An incubator's glass inner door is held shut by a quarter-turn knob, whose cam runs behind a fixed catch on the steel front plate. Design that catch; 2,000 a year.

The datum is a point on the plate's face, level with the knob's axis and 63 mm outboard of it.
- M4 threads in the plate lie 30 mm above and below the datum.
- The cam swings in from above. When shut it points outboard, reaches 3 mm past the datum and is 32 mm wide. Its outer face is then 15 mm from the plate.
- The catch stops the cam in that position.
- The pane's edge is 7 mm inboard of the datum and must swing past freely.
- The outer door leaves 33 mm in front of the plate.
- Load: the door's seal pushes with an estimated 21 N, and 1 mbar in the chamber adds 0.643 x 0.700 m x 100 Pa / 2 = 23 N. Take 45 N outward.
- It is wiped with 70% ethanol.

The catch has to hold 45 N outward, let the cam slide and stop it at the end. I mould it in nylon 6, which is tough and slides well.

A lip 3.5 mm thick and 36 mm long stands with its underside 15 mm off the plate, where the cam's face runs. It starts 3 mm outboard of the pane's edge, so the glass swings clear, and still covers the cam's last 7 mm. At worst the load acts on the lip's edge: 45 N x 9.5 mm / 74 mm³ = 6 MPa at its root.

The upper end is open for the cam to enter. The lower end is shut by a wall less than 0.1 mm beyond the cam's edge, which stops the knob.

The room under the lip is open toward the plate. The core that forms it draws out that way, with 1° of draft, and the mould needs no slide. Two feet, 4 mm thick, take the screws in 4.5 mm holes.

The model, in OpenSCAD:

```openscad
// Strike.

$fn = 96;

CLEAR = 4.5;
GLASS_T = 5;
GLASS_Y = -6;
CAM_W = 32;
CAM_T = 4;
STRIKE_SCREWS = 30;
STRIKE_FOOT = 4;
SIDES = [-1, 1];

STRIKE_LIP = GLASS_T - GLASS_Y + CAM_T;

TAPER = 1;
eps = 1 / 64;

lip = STRIKE_LIP;
end = STRIKE_SCREWS + 7;

// A block on z = 0 whose sides lean in by TAPER degrees.
module tapered(x, y, h) {
    inset = 2 * h * tan(TAPER);
    linear_extrude(height = h, scale = [(x - inset) / x, (y - inset) / y])
        square([x, y], center = true);
}

// The same with rounded upright corners.
module tapered_rounded(x, y, r, h) {
    hull()
        for (sx = [-1, 1], sy = [-1, 1])
            translate([sx * (x / 2 - r), sy * (y / 2 - r), 0])
                cylinder(h = h, r1 = r, r2 = r - h * tan(TAPER));
}

module drill(places, d, depth = 6) {
    for (p = places)
        translate([p[0], p[1], -eps])
            cylinder(h = depth + eps, d = d);
}

// The room under the lip, where the knob's cam runs.
module strike_mouth() {
    flare = 2 * eps * tan(TAPER);
    translate([0, -CAM_W / 2 - 0.25 + (CAM_W + 3) / 2, -eps])
        tapered(11.5 + flare, CAM_W + 3 + flare, STRIKE_LIP + eps);
}

difference() {
    union() {
        translate([7.2, 0, 0])
            tapered(4, 2 * end, lip + 3.5);
        for (s = SIDES)
            translate([1, s * STRIKE_SCREWS, 0])
                tapered_rounded(13, 13, 2, STRIKE_FOOT);
        translate([1.5, 0, lip])
            tapered_rounded(11, 36, 2, 3.5);
        // the lower end is shut, and stops the cam
        translate([1.3, -CAM_W / 2 - 1.25, 0])
            tapered(11.4, 4.5, lip + 3.5);
    }
    strike_mouth();
    drill([for (s = SIDES) [0, s * STRIKE_SCREWS]], CLEAR);
}
```
